Spray tank for a drone: 10 L, water-based pesticide, 5,000 a year. Datum: ground under the craft's middle; y aft, z up, mm.

- Four leg spigots, 20 across, end at x ±118, y ±56, z 248, pointing inward and 15° down, with M4 screws through them. Each carries 38 N per g; landings reach 3 g.
- Battery tray: M4 at (±95, −106) and (±95, 38), z 311. Its 30 wide tongue enters the nose at z 279.
- Pump bracket: M4 at (±18, 96) and (±50, 115), z 292.
- Radars: M4 pairs at x ±48, on front and rear faces looking 27° down, z 178, and underneath at y −72, z 130.
- Flow meter: M4 at x ±20, rear, z 252.
- Two 12 mm return ports: rear, x ±88, z 246.
- Caps: M60 × 3 at x −218, mouth z 311; M36 × 3 in the middle, mouth z 79.

HDPE resists the chemicals and welds well. Rotomoulding makes this closed, many-sided shape in one piece with an even 3 mm wall, and its mould is cheap enough for 5,000 a year. Edges are well rounded so that the powder covers them.

The body narrows to a waist between the legs and bulges fore and aft to hold 10.5 L. A sloping sump leads to the drain. The mould parts at the widest line, z 228.

The spigots enter sockets 6 mm deep, which carry the weight: 114 N on 20 × 6 mm is about 1 MPa. The screws only keep them in.

Twenty blind pockets, 5.7 mm across, take self-tapping brass inserts without piercing the tank. Ten lie on sloping faces, so their pins are drawn out before the mould opens.

Moulded threads would be rough. The necks are plain 2° tapers instead, for threaded rings that are spin-welded on. At their rings' own bore they would leave nothing to melt in the joint and the rings wouldn't weld, so both necks are moulded 0.5 mm larger across. A ring then meets its neck 7 mm before home and is spun down from there. Necks and return ports are drilled open last.

The part in build123d (millimetres):

```python
"""Tank. Rotomoulded shut, and opened at its necks and return ports."""

import functools
import math
from build123d import *

CUT = Mode.SUBTRACT
DRAFT = 1  # degrees, on moulded faces
SKID_X = 210.5
SKID_Z = 17
LEG_Y, LEG_LEAN = 56, 15
LEG_SLOPE, LEG_COS = math.tan(math.radians(LEG_LEAN)), math.cos(math.radians(LEG_LEAN))
LUG_AT = 247
LUG_FACE = 24
LUG_D = 20
LUG_SPIGOT, LUG_PLAY = 6, 0.4  # each lug reaches into a socket of the tank and bears its weight there, 0.3 MPa a g; its screw, at 0.5 N m, only keeps it in
BELT, TANK_WALL, TANK_BLEND = 228, 3, 3  # the belt is the widest line; the tank holds 10.5 L under the spout's roof
TANK_NOSE_Y, TANK_TOP, TANK_BOTTOM, SHOULDER_Z, SUMP_Z = 168, 292, 130, 311, 95
NOSE_LEAN, RADAR_SLOPE = 16, 27
TANK_INSERT, INSERT_PILOT = (6.5, 10), 5.7
INSERT_HEAD = (9, 1)
RETURN_BORE = 12
WAIST_X = SKID_X - (BELT - SKID_Z) * LEG_SLOPE - LUG_FACE / LEG_COS
TANK_END = [((0, -TANK_NOSE_Y, BELT), -90, NOSE_LEAN), ((0, -TANK_NOSE_Y, BELT), -90, -RADAR_SLOPE), ((0, 0, TANK_TOP), 0, 90),
            ((0, 0, TANK_BOTTOM + 3), 0, -90), ((0, -72, BELT), 90, 3), ((0, -72, BELT), 90, -3)]
TANK_END_SIDE = [((72, -TANK_NOSE_Y, BELT), -75, 14), ((72, -TANK_NOSE_Y, BELT), -72, -28), ((132, -152, BELT), -28, 12),
                 ((132, -152, BELT), -28, -12), ((144, -110, BELT), 0, 14), ((144, -110, BELT), 0, -6), ((139, -110, 180), 0, -58),
                 ((WAIST_X - 2, -72, BELT), 55, 10), ((WAIST_X - 2, -72, BELT), 55, -4)]
CHEEK_RISE = 1.5  # a raised panel round each front corner, within these facets
TANK_CHEEK = [((59, 0, BELT), 180, 0), ((0, -88, BELT), 90, 0), ((0, 0, 172), 0, -90), ((0, 0, TANK_TOP - 1), 0, 90)]
TANK_WAIST = [((0, 0, TANK_TOP - 3), 0, 90), ((0, 0, TANK_BOTTOM), 0, -90), *(((0, way * 104, BELT), way * 90, rise) for way in (1, -1) for rise in (3, -3))]
TANK_WAIST_SIDE = [((WAIST_X, 0, BELT), 0, LEG_LEAN), ((WAIST_X, 0, BELT), 0, -3), ((126, 0, 176), 0, -55)]
TANK_SHOULDER = [((0, 0, SHOULDER_Z), 0, 90), ((0, 0, 262), 0, -90), ((0, -120, SHOULDER_Z), -90, 25), ((0, 54, SHOULDER_Z), 90, 25),
                 ((125, 0, BELT), 0, 13), ((85.5, 0, SHOULDER_Z), 180, 18)]
TANK_SUMP = [((0, 0, 165), 0, 90), ((0, 0, SUMP_Z), 0, -90), ((0, -28, SUMP_Z), -90, -10), ((0, 70, SUMP_Z), 90, -38)]
TANK_SUMP_SIDE = [((36, 0, SUMP_Z), 0, -25)]
NOTCH_HALF, NOTCH_Y, NOTCH_Z = 19, -134, 279  # in the top of the nose, for the seat's tongue
TANK_NOTCH = [((0, 0, NOTCH_Z), 0, -90), ((0, 0, 330), 0, 90), ((0, NOTCH_Y, NOTCH_Z), 90, -20), ((0, -200, NOTCH_Z), -90, 0),
              ((NOTCH_HALF, 0, NOTCH_Z), 0, -25), ((-NOTCH_HALF, 0, NOTCH_Z), 180, -25)]
RETURN_X, RETURN_Z = 88, 246  # where the relief valves' hoses enter the tail
FILLER_X = -218
FILLER_D = 60
FILLER_BORE = 44
SPOUT_TOP = 280
FILLER_TOP = SHOULDER_Z
SPOUT_HALF = 35
TANK_SPOUT = [((0, 0, SPOUT_TOP), 0, 90), ((0, 0, 214), 0, -90), ((-90, 0, BELT), 0, 0),
              *(((FILLER_X + SPOUT_HALF * math.cos(math.radians(bearing)), SPOUT_HALF * math.sin(math.radians(bearing)), BELT), bearing, rise)
                for bearing in range(90, 271, 45) for rise in (2, -12))]
DRAIN_D = 36
DRAIN_Z = 79
DRAIN_BORE = 20.5
NECK_WALL, NECK_TAPER, FILLER_NECK_L, DRAIN_NECK_L = 4, 2, 26, 13  # threaded rings, spin-welded on tapers
NECK_MELT = 0.5  # a neck is moulded so much over its ring's bore, and this melts in the joint
NECK_LIP = 2  # it stops the ring on the neck's end and takes the cap's seal, so that tightening the cap doesn't pull at the weld
RADAR_LUG_X = 48
RADAR_Z = 178
BELLY_RADAR_Y = -72
METER_Z = 252
METER_LUG_X = 20
SEAT_EAR_X = 95
SEAT_EAR_Y = (-106, 38)
BRACKET_SCREWS = [(way * x, y) for x, y in ((18, 96), (50, 115)) for way in (1, -1)]


def turned(profile, on=Plane.XY, mode=Mode.ADD):
    """Revolves a profile of (radius, height) points about a plane's normal."""
    with BuildPart() as feature:
        with BuildSketch(Plane.XZ):
            Polygon(*profile, align=None)
        revolve(axis=Axis.Z)
    add(on * feature.part, mode=mode)


def post(d, z0, z1, lean=0, on=Plane.XY, mode=Mode.ADD):
    """A round boss or hole, d across at z0, that narrows by its lean toward z1."""
    turned([(0, z0), (d / 2, z0), (d / 2 - abs(z1 - z0) * math.tan(math.radians(lean)), z1), (0, z1)], on, mode)


def polar(radius, degrees):
    return radius * math.cos(math.radians(degrees)), radius * math.sin(math.radians(degrees))


LUG_END = LUG_FACE + LUG_SPIGOT


def facet_plane(point, bearing, rise):
    across, up = polar(1, rise)
    return Plane(point, z_dir=(*polar(across, bearing), up))


def flipped(facets, x=1, y=1):
    return [((px * x, py * y, pz), y * (bearing if x > 0 else 180 - bearing), rise) for (px, py, pz), bearing, rise in facets]


def raised(facets, height):
    return [(tuple(facet_plane(*facet).offset(height).origin), *facet[1:]) for facet in facets]


def pebble(facets, radius, inset):
    """A body between facets with every edge rounded, or what lies the inset further in."""
    core = Solid.make_box(800, 800, 800, Plane((-400, -400, -200)))
    for facet in facets:
        core = core.split(facet_plane(*facet).offset(-radius), Keep.BOTTOM)
    return core.offset_3d([], radius - inset, kind=Kind.ARC)


def on_facet(facet, x, z, x_way=1):
    """The place on a facet that has this x and z, with its own z out of the tank."""
    plane = facet_plane(*facet)
    (px, py, pz), (a, b, c) = plane.origin, plane.z_dir
    return Location(Plane((x, py - (a * (x - px) + c * (z - pz)) / b, z), x_dir=Vector(b, -a, 0) * x_way * math.copysign(1, b), z_dir=plane.z_dir))


FLIP = Rot(180, 0, 0)
LYING = Location(Plane((0, 0, 0), x_dir=(0, 0, 1), z_dir=(1, 0, 0)))  # a piece's z along x, its x up
SIDES = [Rot(0, 0, turn) * Pos(SKID_X, 0, SKID_Z) * Rot(0, -LEG_LEAN, 0) for turn in (0, 180)]
LEGS = [side * Pos(0, way * LEG_Y, 0) for side in SIDES for way in (1, -1)]
TANK_TAIL = flipped(TANK_END, 1, -1)
RADARS = [on_facet(TANK_END[1], 0, RADAR_Z), on_facet(TANK_TAIL[1], 0, RADAR_Z), Pos(0, BELLY_RADAR_Y, TANK_BOTTOM) * FLIP]
METER = on_facet(TANK_TAIL[0], 0, METER_Z, -1)
RETURNS = [on_facet(flipped(TANK_END_SIDE, way, -1)[0], way * RETURN_X, RETURN_Z, -1) for way in (1, -1)]
SEAT_SCREWS = [(way * SEAT_EAR_X, y) for way in (1, -1) for y in SEAT_EAR_Y]
EAR_INSERTS = [at * Pos(way * x, 0, 0) for at, x in zip((*RADARS, METER), (*[RADAR_LUG_X] * 3, METER_LUG_X)) for way in (1, -1)]
LUG_SOCKETS = [leg * Pos(-LUG_END, 0, LUG_AT) * LYING for leg in LEGS]  # on their floors
TANK_INSERTS = [*EAR_INSERTS, *(Pos(*at, TANK_TOP) for at in BRACKET_SCREWS), *(Pos(*at, SHOULDER_Z) for at in SEAT_SCREWS), *LUG_SOCKETS]


def pocket(d, top, floor, inset, lean=0):
    """What a pin of the mould takes out of the tank, with the inset all round it."""
    with BuildPart() as pin:
        post(d + 2 * inset, floor - inset, top, -lean)
        if inset:
            fillet(pin.edges().group_by(Axis.Z)[0], inset)
    return pin.part


def insert_pocket(inset):
    """A pilot with room for the chips, under a seat for the head. Inside the tank the wall runs out round that seat in a slope."""
    seat, sunk = INSERT_HEAD[0] / 2 + 0.2 + inset, INSERT_HEAD[1]
    with BuildPart() as pin:
        add(pocket(INSERT_PILOT, 1, -TANK_INSERT[1] - 1.5, inset))
        turned([(0, 1), (seat, 1), (seat, -sunk - 0.6 * inset), (0, -sunk - 3 * inset)])
    return pin.part


@functools.cache
def tank_body(inset=0, melt=0):
    """The outside, or what lies the inset further in. melt: the stock on its necks' diameters before they are welded."""
    end = TANK_END + TANK_END_SIDE + flipped(TANK_END_SIDE, -1)
    cheek = raised(TANK_END[:2] + TANK_END_SIDE[:7], CHEEK_RISE) + TANK_CHEEK
    lumps = [(end, 12), (cheek, 12), (flipped(cheek, -1), 12), (flipped(end, 1, -1), 12), (TANK_WAIST + TANK_WAIST_SIDE + flipped(TANK_WAIST_SIDE, -1), 10),
             (TANK_SHOULDER, 6), (flipped(TANK_SHOULDER, -1), 6)]
    with BuildPart() as body:
        for facets, radius in lumps:
            add(pebble(facets, radius, inset))
        for facets, radius in ((TANK_SUMP + TANK_SUMP_SIDE + flipped(TANK_SUMP_SIDE, -1), 12), (TANK_SPOUT, 10)):
            add(pebble(facets, radius, inset))
            fillet(body.edges(Select.NEW), TANK_BLEND + inset)
        for x, d, root, mouth in ((FILLER_X, FILLER_D, SPOUT_TOP - 10, FILLER_TOP), (0, DRAIN_D, SUMP_Z + 10, DRAIN_Z)):
            with Locations((x, 0)):
                post(neck_seat(d, abs(mouth - root)) + melt - 2 * inset, root, mouth - math.copysign(NECK_LIP + inset, mouth - root), NECK_TAPER)
            fillet(body.edges(Select.NEW), TANK_BLEND / 2 + inset)
        add(pebble(TANK_NOTCH, 5, -inset), mode=CUT)
        with Locations(*LUG_SOCKETS):
            add(pocket(LUG_D + LUG_PLAY, LUG_SPIGOT + 1, 0, inset, DRAFT), mode=CUT)
        with Locations(*TANK_INSERTS):
            add(insert_pocket(inset), mode=CUT)
    return body.part


def neck_seat(thread, depth):
    """The diameter of a neck's taper, so far under its ring's mouth."""
    length = {FILLER_D: FILLER_NECK_L, DRAIN_D: DRAIN_NECK_L}[thread]
    return thread - 2 * NECK_WALL + 2 * (depth - length) * math.tan(math.radians(NECK_TAPER))


with BuildPart() as tank:
    add(tank_body(melt=NECK_MELT))  # as moulded, with the stock on the necks' outside
    add(tank_body(TANK_WALL), mode=CUT)
    post(DRAIN_BORE, DRAIN_Z, DRAIN_Z + NECK_LIP + TANK_WALL, mode=CUT)
    with Locations((FILLER_X, 0)):
        post(FILLER_BORE, FILLER_TOP - NECK_LIP - TANK_WALL, FILLER_TOP, mode=CUT)
    with Locations(*RETURNS):
        post(RETURN_BORE, 0, -TANK_WALL, mode=CUT)

result = tank.part
```
